A display hand's thumb ends in this link, which is posed by hand and held by friction. Dimensions in millimetres from its hinge axis; x outward, y along the hinge, z to the thumb's back.

- Ball end of 20, in a cup that clears it by 0.3; turns 0 to 75°.
- Tongue in its middle: 3 thick, head radius 9.6, waist radius 5, stop step at z = −2.5.
- From +y: bush with a hexagon collar 5.5 × 1.2 on the tongue and a 4.1 spigot ending at y = −3; spring 4.8 × 3.7; M3 × 12 screw, head 6.
- Thin M3 nut, 5.5 across flats and up to 1.8 thick, its face at y = −3.6; it must not turn.
- A separate oval pad, 21.2 × 18.4, closes the end. Its plane crosses the axis at x = 23.6, facing 32° toward the palm; its plug is 16.7 × 14.5 × 1.2.
- Load: 50 g at x = 30, at times 15 N.
- Bright metal look.

At 20 mm across, a solid link would sink and spoil the plating, so the ABS moulding is cored through the end that the pad covers. At the open end the skin runs from about 1.5 mm under the thumbnail to 2.3 mm on the palm side; at the hinge it is nearly 3 mm. The core forks round the slot and runs into both cheeks, which leaves webs of about 1.5 mm beside the tongue.

The same opening lets the nut in. It slides down a channel 2 mm thick to a vee on the hinge axis, and the channel's sides keep it from turning. On the other side a hexagon hole keys the bush, under a 7.4 mm bore for the screw's head.

The slot is 3.2 mm wide and ends at 10.5 mm, clear of the tongue's 9.6 mm head. A lug across it stops the thumb when straight: 15 × 30 / 7 = 64 N on about 4.6 × 3 mm, under 5 MPa.

Outside, the link tapers to 18.5 mm over its last 24 mm. The thumbnail is only a shape in the surface, 0.3 mm deep, so it needs no piece of its own.

CAD program (CadQuery, mm):

```python
"""Thumb tip."""

import math
import cadquery as cq

DRAFT = 0.75
M3_CLEAR = 3.4
NUT_AF = 5.5
TONGUE_T = 3
TONGUE_WAIST, TONGUE_BAND = 5, 2.5
AXLE_HOLE = 4.2
AXLE_PLAY = 0.1
AXLE_D = AXLE_HOLE - AXLE_PLAY
BUSH_AF = 5.5
BUSH_PLAY = 0.2
THUMB_BORE = 7.4
COLLAR_T, NUT_SEAT = 1.2, 3.6  # the collar's thickness; from the middle of the tongue to the nut's face
CHANNEL_T = 2
CHANNEL_PLAY = 0.1
NUT_RIB, NUT_MOUTH, NUT_LEAD, NOSE_W = 1.3, 4, 1.2, 2.6  # the ribs that keep it from turning, their start ahead of the pivot, their funnel, the coring behind it
RELIEF = 0.2  # the far web is sunk round the axle, so that it rubs further out
SLOT_PLAY, LEAD_IN, LEAD_ANGLE, SLOT_DRAFT = 0.2, 1.2, 30, 1.5  # the slot's mouth flares inside the cup
LUG_H, LUG_PLAY = 3, 0.3  # the stop of the straight joint bridges the slot
GATE_SINK_D, DRILL_POINT = 2.5, 118  # a link is gated under that lug, and a drill sinks the stub; the slot runs out on the palm side there
FACET_ANGLE, FACET_AT = 30, 0.6  # the flat on the palm side of a ball end, in degrees and radii
SKIN = 1.8
WEB = 1.5
CORE_DRAFT = 0.6
CORE_FLOOR = 1.6
NAIL_WIDTH = 0.72
NAIL_ROOT = 0.55
NAIL_SINK = 0.3
THUMB_END_D, THUMB_TAPER, THUMB_NAIL_L = 18.5, 24, 15  # the thumb tapers over this length to a slanted end
PAD_TILT = 32
PAD_LAND = 0.6
THUMB_SLOT = 10.5
THUMB_TIP_L, THUMB_TIP_D = 30, 20
SLOT_MIDDLE = SLOT_PLAY / 2  # where the far cheek rubs, all of the slot's play lies on the screw's side


def tan(degrees):
    return math.tan(math.radians(degrees))


LUG_START = math.sqrt((TONGUE_WAIST + LUG_PLAY) ** 2 - TONGUE_BAND**2)  # how far ahead of the pivot the stop lug begins: its corner just clears the tongue's waist


def drafted_box(plane, width, height, depth, draft):
    """A block that stands on the plane and narrows by the draft; a negative draft widens it."""
    less = 2 * depth * tan(draft)
    return cq.Workplane(plane).rect(width, height).workplane(offset=depth).rect(width - less, height - less).loft()


def turned(points, plane):
    """The solid that an outline of (radius, height) sweeps round the plane's normal."""
    solid = cq.Workplane("XZ").polyline(points).close().revolve(360, (0, 0), (0, 1))
    return cq.Workplane(obj=solid.val().moved(cq.Location(plane)))


def facing(x, y, z, normal):
    return cq.Plane((x, y, z), (0, 1, 0) if normal[0] else (1, 0, 0), normal)


def beyond(plane):
    """All that lies on the outer side of the plane."""
    size = 5 * THUMB_TIP_D
    return cq.Workplane(plane).box(size, size, size, centered=(True, True, False))


def barrel(d, length, draft=0.0):
    """A round bar along x with a ball end on the pivot; with a draft it narrows from d toward that end."""
    r = d / 2 - length * tan(draft)
    return (
        cq.Workplane("XZ")
        .moveTo(-r, 0)
        .threePointArc((-r * math.sqrt(0.5), -r * math.sqrt(0.5)), (0, -r))
        .lineTo(length, -d / 2)
        .lineTo(length, 0)
        .close()
        .revolve(360, (0, 0), (1, 0))
    )


def facet_plane(depth=0.0):
    angle = math.radians(FACET_ANGLE)
    normal = cq.Vector(-math.sin(angle), 0, -math.cos(angle))
    return cq.Plane(normal * (FACET_AT * THUMB_TIP_D / 2 - depth), (0, 1, 0), normal)


def slot_room():
    """The slot: parallel where the tongue rubs, drafted beyond, flared at its mouth, with the stop lug left standing across it."""
    reach, width, flare = THUMB_TIP_D, TONGUE_T + SLOT_PLAY, LEAD_IN - THUMB_TIP_D / 2
    length, middle = THUMB_SLOT + reach, (THUMB_SLOT - reach) / 2
    room = cq.Workplane("XY", origin=(middle, SLOT_MIDDLE, 0)).box(length, width, 2 * TONGUE_BAND)
    for way in (1, -1):
        plane = facing(middle, SLOT_MIDDLE, way * TONGUE_BAND, (0, 0, way))
        room = room.union(drafted_box(plane, length, width, THUMB_TIP_D / 2, -SLOT_DRAFT))
    wide = width / 2 + LEAD_IN * tan(LEAD_ANGLE)
    edge = [(flare, width / 2), (flare - LEAD_IN, wide), (-reach, wide)]
    mouth = (
        cq.Workplane("XY", origin=(0, SLOT_MIDDLE, 0))
        .polyline(edge + [(x, -y) for x, y in edge[::-1]])
        .close()
        .extrude(TONGUE_BAND + THUMB_TIP_D / 2, both=True)
    )
    lug = cq.Workplane("XY", origin=(LUG_START, SLOT_MIDDLE, -TONGUE_BAND - LUG_H)).box(
        THUMB_SLOT, 2 * width, LUG_H, centered=(False, True, False)
    )
    return room.union(mouth).cut(lug)


def gate_plane():
    """The middle of the lug's underside, with z toward the palm."""
    return facing((LUG_START + THUMB_SLOT) / 2, SLOT_MIDDLE, -TONGUE_BAND - LUG_H, (0, 0, -1))


def gate_sink():
    r = GATE_SINK_D / 2
    return turned([(0, -r / tan(DRILL_POINT / 2)), (r, 0), (0, 0)], gate_plane())


def far_hole():
    """Radius and height along the hole in the far cheek, from its floor to the slot: for the screw's point, then for the spigot."""
    floor = THUMB_TIP_D / 2 - CORE_FLOOR
    point, r = M3_CLEAR / 2, (AXLE_D + BUSH_PLAY) / 2
    return [
        (0, -floor),
        (point - 0.4, -floor),
        (point - 0.1, 0.3 - floor),
        (point, -NUT_SEAT),
        (r, -NUT_SEAT),
        (r + NUT_SEAT * tan(CORE_DRAFT), 0),
    ]


def screw_room():
    """The near cheek's bore leads into the collar's hexagon, which runs on as the far web's relief; beyond that lies the far hole."""
    reach, flats, mouth, far = THUMB_TIP_D, (BUSH_AF + BUSH_PLAY) / 2, THUMB_BORE / 2, far_hole()
    sunk, key = TONGUE_T / 2 + RELIEF, TONGUE_T / 2 + COLLAR_T
    lead = key + mouth - flats + 0.1
    bore = turned(
        [*far, (far[-1][0], key), (mouth, lead), (mouth + (reach - lead) * tan(DRAFT), reach), (0, reach)],
        facing(0, 0, 0, (0, 1, 0)),
    )
    hexagon = (
        cq.Workplane(cq.Plane((0, -sunk, 0), (0, 0, 1), (0, 1, 0)))
        .polygon(6, 2 * flats / math.cos(math.radians(30)))  # corners to back and palm, so that two flats share the load of the stops
        .extrude(sunk + lead)
    )
    return bore.union(hexagon)


def nut_plane(x, way=1):
    """Across the nut's channel, so far ahead of the pivot, with z toward the link's open end, or away from it if way is -1."""
    return facing(x, -(NUT_SEAT + CHANNEL_T / 2), 0, (way, 0, 0))


def nut_channel():
    """It runs from the link's open end to a vee that puts the nut on the axis. Its floor is flat under the nut, and drafted beyond."""
    flats, run = (NUT_AF + CHANNEL_PLAY) / 2, NUT_MOUTH - NUT_LEAD
    corner = flats * tan(30)
    return (
        cq.Workplane("XZ", origin=(0, -NUT_SEAT, 0))
        .polyline([(-2 * corner, 0), (-corner, -flats), (run, -flats), (run, flats), (-corner, flats)])
        .close()
        .extrude(CHANNEL_T)
        .union(drafted_box(nut_plane(run), CHANNEL_T, 2 * flats, THUMB_TIP_L - run, -CORE_DRAFT))
    )


def nut_block():
    """What is left standing in the far pocket, round the nut, with a funnel at its front. It is cored over, under and behind the nut as well."""
    rib = (NUT_AF + CHANNEL_PLAY) / 2 + NUT_RIB
    return (
        drafted_box(facing(NUT_MOUTH, -THUMB_TIP_D / 4, 0, (-1, 0, 0)), THUMB_TIP_D / 2, 2 * rib, THUMB_TIP_D, -CORE_DRAFT)
        .cut(drafted_box(nut_plane(NUT_MOUTH - NUT_LEAD), CHANNEL_T, NUT_AF + CHANNEL_PLAY, NUT_LEAD, -LEAD_ANGLE))
        .cut(drafted_box(nut_plane(0, -1), CHANNEL_T, NOSE_W, THUMB_TIP_D / 2, CORE_DRAFT))
    )


def pad_plane():
    """The slanted end of the thumb."""
    middle = THUMB_TIP_L - THUMB_END_D / 2 * tan(PAD_TILT) - PAD_LAND
    tilt = math.radians(PAD_TILT)
    return cq.Plane((middle, 0, 0), (0, 1, 0), (math.cos(tilt), 0, -math.sin(tilt)))


def thumb_taper(less=0.0):
    r, end = THUMB_TIP_D / 2 - less, THUMB_END_D / 2 - less
    return turned([(0, 0), (r, 0), (end, THUMB_TAPER), (0, THUMB_TAPER)], facing(THUMB_TIP_L - THUMB_TAPER, 0, 0, (1, 0, 0)))


def thumb_nail_room():
    """The thumb's nail lies a little below its back."""
    r, root = THUMB_TIP_D / 2, THUMB_TIP_L - THUMB_NAIL_L
    middle, half = root + NAIL_ROOT * r, NAIL_WIDTH * r
    return (
        cq.Workplane("XY")
        .moveTo(middle, half)
        .ellipseArc(half, NAIL_ROOT * r, 0, 180, rotation_angle=90)
        .lineTo(middle + THUMB_NAIL_L, -half)
        .lineTo(middle + THUMB_NAIL_L, half)
        .close()
        .extrude(THUMB_TIP_D)
        .cut(thumb_taper(NAIL_SINK))
    )


def thumb_core():
    """The hollow behind the pad, which forks round the slot into both cheeks. The near pocket opens into the screw's bore, the far one into the nut's channel."""
    webs = drafted_box(
        facing(THUMB_SLOT + CORE_FLOOR, SLOT_MIDDLE, 0, (-1, 0, 0)),
        TONGUE_T + SLOT_PLAY + 2 * WEB,
        THUMB_TIP_D,
        THUMB_SLOT + THUMB_TIP_D,
        -CORE_DRAFT,
    )
    return (
        barrel(THUMB_END_D - 2 * SKIN, THUMB_TIP_L, CORE_DRAFT)
        .cut(beyond(facet_plane(SKIN)))
        .cut(webs)
        .cut(nut_block())
        .union(nut_channel())
    )


def make_thumb_tip():
    return (
        barrel(THUMB_TIP_D, THUMB_TIP_L - THUMB_TAPER)
        .union(thumb_taper())
        .cut(beyond(facet_plane()))
        .cut(beyond(pad_plane()))
        .cut(thumb_nail_room())
        .cut(thumb_core())
        .cut(slot_room())
        .cut(screw_room())
        .cut(gate_sink())
    )


result = make_thumb_tip()
```
